Plastic rails are fastened to the steel side walls of a drive tray, nine fastenings to a tray and 1.8 million a year. Measured outward from the wall's inner face, the wall is 0.6 mm thick with a 2.7 mm hole, countersunk at 90° to 3.5 mm on the inside; the rail follows with a 1.7 mm web, a 3.6 mm hole and a 5.2 mm counterbore, 0.7 mm deep in the thinner rail. A drive slides past 0.3 mm inside the wall and a bay guide runs along the rail's outer face, so neither side may have anything standing proud. One fastening may have to carry the loaded tray's 9 N in shear.

Squeezing a plain rivet would crush the plastic web, so this one has a shoulder. The 3.3 mm shoulder stands on the steel round the hole and takes the riveting force. It is 1.67 mm long against a 1.7 mm web, so the 4.8 mm head nips the rail by 0.03 mm and no more.

The 2.5 mm tail has a 1.6 mm bore. It flares with little force into the countersink and ends flush with the wall's inner face. The 0.5 mm head stays 0.2 mm below the outer face of the thinner rail.

Shear is no issue: 9 N on the tail's 2.9 mm² ring is 3 MPa. Soft steel C10C, cold headed and zinc plated, flares without cracking, and heading wastes no metal at 1.8 million a year.

The part in CadQuery (millimetres):

```python
"""Rivet. Shoulder rivet: the head lies on the rail, the shoulder on the wall, and the tail is flared into the steel, flush at z = 0."""

import cadquery as cq

T = 0.6
RIVET_D = 2.5
RIVET_BORE = 1.6
RIVET_SINK = 3.5
RIVET_HEAD = 4.8
RIVET_HEAD_H = 0.5
RIVET_SHOULDER, RIVET_WEB, RIVET_NIP = 3.3, 1.7, 0.03  # the shoulder stops the head just into the rail's web
RIVET_GRIP = T + RIVET_WEB - RIVET_NIP
RIVET_BODY = [(RIVET_D / 2, T), (RIVET_SHOULDER / 2, T), (RIVET_SHOULDER / 2, RIVET_GRIP), (RIVET_HEAD / 2, RIVET_GRIP),
              (RIVET_HEAD / 2, RIVET_GRIP + RIVET_HEAD_H), (0, RIVET_GRIP + RIVET_HEAD_H)]
RIVET_HOLLOW = [(0, 1), (RIVET_BORE / 2, 1)]
RIVET = [*RIVET_HOLLOW, (RIVET_BORE / 2, 0.5), (RIVET_BORE / 2 + 0.3, 0), (RIVET_SINK / 2, 0), (RIVET_D / 2, (RIVET_SINK - RIVET_D) / 2), *RIVET_BODY]

result = (
    cq.Workplane("XZ")
    .polyline(RIVET)
    .close()
    .revolve(360, (0, 0), (0, 1))
    .faces(">Z")
    .edges("%CIRCLE")
    .fillet(0.3)
)
```
